A pair of these carries the camera head of a pipe crawler and sets its height by hand, from 20 to 70° above level; 60 are needed a year. Along the line from the root pivot to the head's pivot, 259 mm away, both pivots turn on bushes 8.94 mm across, the root lies against a fixed cheek that reaches 32 mm from the pivot and has an M6 locking screw 20 mm out at 45° above level, and the head has a 4 mm stop pin 12 mm from its pivot towards the root, on this line when the head is in mid-tilt, which must allow 30° each way. Two round stays, 9.5 mm thick with M4 threads in their ends, have to tie the pair together clear of the cheek and of the head, which reaches 57 mm back towards the root, and each arm takes 5 N m at its root in wet, gritty use.

The arm works flat against its neighbours, so it is a flat part: 4.76 mm 6061 plate, laser-cut, tumbled and anodised. The pivots are reamed to 9 mm before the anodising, in a jig, so that no bare aluminium turns on the bushes; their 0.06 mm of play leaves room for the coat.

Two arc slots do the adjusting. The one at the root, 6.6 mm wide on a 20 mm radius, passes the locking screw, and its ends stop the lift at 20 and 70°. The one at the tip, 4.8 mm wide on a 12 mm radius, stops the pin at 30° each way. Both are symmetrical about the arm's line, so one part serves left and right.

The root is rounded at 16 mm and the tip at 12 mm, which leaves about 4 mm beside either slot. Even if only two such strips carried the 5 N m, they would see about 11 MPa.

The stays sit at 38 and 184 mm. Both clear cheek and head at every angle. Their screws are countersunk.

CAD program (FreeCAD, mm):

```python
"""Arm. The root pivot is the origin and the tip lies along +x; z = 0 is the face on the cheek."""

import math
import FreeCAD as App
import Part
from FreeCAD import Vector

PZ = Vector(0, 0, 1)
NZ = Vector(0, 0, -1)
CLEARANCE = {2: 2.4, 2.5: 2.9, 3: 3.4, 4: 4.5, 5: 5.5, 6: 6.6}  # ISO 273 medium
SUNK_HEAD = 2.24  # ISO 10642: head over thread
DOWEL_D = 4
ARM_L = 259
ARM_T = 4.76
ARM_ROOT = 16
ARM_TIP = 12
ARM_LOW, ARM_HIGH, CLAMP_R = 20, 70, 20  # ends of the clamp slot, from level
TILT_RANGE = 30
TILT_R = 12
TILT_PIN = DOWEL_D
BUSH_D = 9
STAY_XS = (38, ARM_L - 75)


def polar(r, angle):
    return r * math.cos(math.radians(angle)), r * math.sin(math.radians(angle))


def drill(shape, points, way, d, depth, lead_in=0):
    for p in points:
        shape = shape.cut(Part.makeCylinder(d / 2, depth, p, way))
        if lead_in:
            shape = shape.cut(Part.makeCone(d / 2 + lead_in, d / 2, lead_in, p, way))
    return shape


def countersink(shape, points, way, d, depth):
    return drill(shape, points, way, CLEARANCE[d], depth, (SUNK_HEAD * d - CLEARANCE[d]) / 2)


def prism(curves, height):
    wire = Part.Wire([c.toShape() for c in curves])
    return Part.Face(wire).extrude(Vector(0, 0, height))


def arc_slot(x, r, way, half, width, height):
    def at(radius, angle):
        return Vector(x, 0, 0) + Vector(*polar(radius, angle), 0)

    start, end = way - half, way + half
    inner, outer = r - width / 2, r + width / 2
    start_cap = at(r, start) + Vector(*polar(width / 2, start - 90), 0)
    end_cap = at(r, end) + Vector(*polar(width / 2, end + 90), 0)
    return prism([
        Part.Arc(at(outer, start), at(outer, way), at(outer, end)),
        Part.Arc(at(outer, end), end_cap, at(inner, end)),
        Part.Arc(at(inner, end), at(inner, way), at(inner, start)),
        Part.Arc(at(inner, start), start_cap, at(outer, start)),
    ], height)


ARM_SLOTS = [
    (0, CLAMP_R, 0, (ARM_HIGH - ARM_LOW) / 2 - math.degrees(0.3 / CLAMP_R), CLEARANCE[6]),
    (ARM_L, TILT_R, 180, TILT_RANGE - math.degrees(0.4 / TILT_R), TILT_PIN + 0.8),
]

lean = math.degrees(math.acos((ARM_ROOT - ARM_TIP) / ARM_L))
(x0, y0), (x1, y1) = polar(ARM_ROOT, lean), polar(ARM_TIP, lean)
root_top, root_bottom = Vector(x0, y0, 0), Vector(x0, -y0, 0)
tip_top, tip_bottom = Vector(ARM_L + x1, y1, 0), Vector(ARM_L + x1, -y1, 0)

arm = prism([
    Part.Arc(root_top, Vector(-ARM_ROOT, 0, 0), root_bottom),
    Part.LineSegment(root_bottom, tip_bottom),
    Part.Arc(tip_bottom, Vector(ARM_L + ARM_TIP, 0, 0), tip_top),
    Part.LineSegment(tip_top, root_top),
], ARM_T)
for x, r, way, half, width in ARM_SLOTS:
    arm = arm.cut(arc_slot(x, r, way, half, width, ARM_T))
arm = drill(arm, [Vector(0, 0, 0), Vector(ARM_L, 0, 0)], PZ, BUSH_D, ARM_T)
arm = countersink(arm, [Vector(x, 0, ARM_T) for x in STAY_XS], NZ, 4, ARM_T)

result = arm
Part.show(result)
```
